The propeller of a small drone must come off with a screwdriver, while its steel shaft stays in place. Design the piece between them.

Zero is the shaft's tip; plus is toward the aircraft.

- Shaft: 1.8 mm, knurled, growing to 2.0 mm between +6.95 and +7.25.
- Bronze bush: flange 5 mm across, its face at +7.75 when the rotor is pulled outward by lift. We want 0.5 mm of end play against it, without measuring or shims.
- Body shell: a 5.8 mm hole round the axis at +5.9 to +6.8.
- Propeller: hub face at -3.5, with room inside for a driving feature 4.5 mm deep. The hub is 5.7 mm across. One 1.4 x 6 tapping screw goes in along the axis, its head seated at -9.5.

Peak torque is 7.1 mN m, lift 0.52 N, speed 6,080 rpm. The piece rubs on the bush when the rotor is pushed back. 400,000 a year.

Acetal is the choice because the end face rubs on bronze, and because it takes both a press fit and a thread-forming screw. It is injection moulded, parted at the shoulder.

End play is built into the length. The 1.76 mm bore is blind and bottoms on the shaft's tip, and the stem reaches 7.25 mm past that point, which leaves 0.5 mm to the bush. The assembler just presses until it stops. A cone at the mouth clears the step to 2.0 mm.

The stem is 4.8 mm at the shoulder and tapers slightly toward the bush, so it runs free in the shell's hole. The propeller sits on the shoulder. Beyond it stands a 3.6 mm spigot, 4.3 mm long, with two flats 2.9 mm apart. The flats turn the propeller, so the screw only holds it on. A spigot that filled the hub's 4.5 mm depth would have nothing to spare, and one moulded slightly long would keep the hub off the shoulder. So it ends 0.2 mm short of the bottom.

The screw's pilot is 1.1 mm. It stops 2.8 mm short of the shaft's bore, and that solid part keeps the two holes apart.

The model, in FreeCAD:

```python
"""Drive collar. Heights run the same way as in the brief, but the shaft's tip lies at -19.5. The rotor is drawn 0.05 mm nearer the aircraft than lift holds it."""

import math
import FreeCAD as App
import Part
from FreeCAD import Vector

BEARING_TUBE_END = -11.3
SHAFT_D, SHAFT_END_D, SHAFT_END = 2, 1.8, -19.5
BUSH_FLANGE = 0.5
END_FLOAT = 0.5  # of the rotor between its bushes
COLLAR_START = BEARING_TUBE_END - BUSH_FLANGE - END_FLOAT + 0.05
COLLAR_D, SPIGOT_D, SPIGOT_FLATS, SPIGOT_L = 4.8, 3.6, 2.9, 4.3  # the spigot ends 0.2 short of the bottom of the hub's recess
KNURLED = 0.04
HUB_START = -23
HUB_END = -30
HUB_SEAT = -29
PILOT_D = 1.1


def post(d, z0, z1, draft):
    """A round of diameter d at z0, drawn to z1; it narrows on the way by the draft."""
    height = abs(z1 - z0)
    base, direction = Vector(0, 0, z0), Vector(0, 0, math.copysign(1, z1 - z0))
    if not draft:
        return Part.makeCylinder(d / 2, height, base, direction)
    return Part.makeCone(d / 2, d / 2 - height * math.tan(math.radians(draft)), height, base, direction)


def spigot_outline(z, inset):
    """A circle with two flats, drawn in by the inset."""
    r = SPIGOT_D / 2 - inset
    x = SPIGOT_FLATS / 2 - inset
    y = math.sqrt(r**2 - x**2)
    a, b, c, d = Vector(x, -y, z), Vector(x, y, z), Vector(-x, y, z), Vector(-x, -y, z)
    return Part.Wire([
        Part.LineSegment(a, b).toShape(),
        Part.Arc(b, Vector(0, r, z), c).toShape(),
        Part.LineSegment(c, d).toShape(),
        Part.Arc(d, Vector(0, -r, z), a).toShape(),
    ])


def spigot():
    inset = SPIGOT_L * math.tan(math.radians(0.6))
    return Part.makeLoft([spigot_outline(HUB_START, 0), spigot_outline(HUB_START - SPIGOT_L, inset)], True, True)


def make_drive_collar():
    """Pressed on the shaft's knurl until its bore bottoms, which sets the end float. Its two flats turn the propeller; the screw, tight in the thread that it forms, only holds the propeller on."""
    collar = post(COLLAR_D, HUB_START, COLLAR_START, 0.6).fuse(spigot())
    for hole in (
        post(SHAFT_END_D - KNURLED, COLLAR_START + 1, SHAFT_END, 0),
        post(SHAFT_D + 0.3, COLLAR_START + 0.1, COLLAR_START - 0.6, 25),
        post(PILOT_D, HUB_END, HUB_SEAT + 6.7, 0),
    ):
        collar = collar.cut(hole)
    return collar


result = make_drive_collar()
Part.show(result)
```
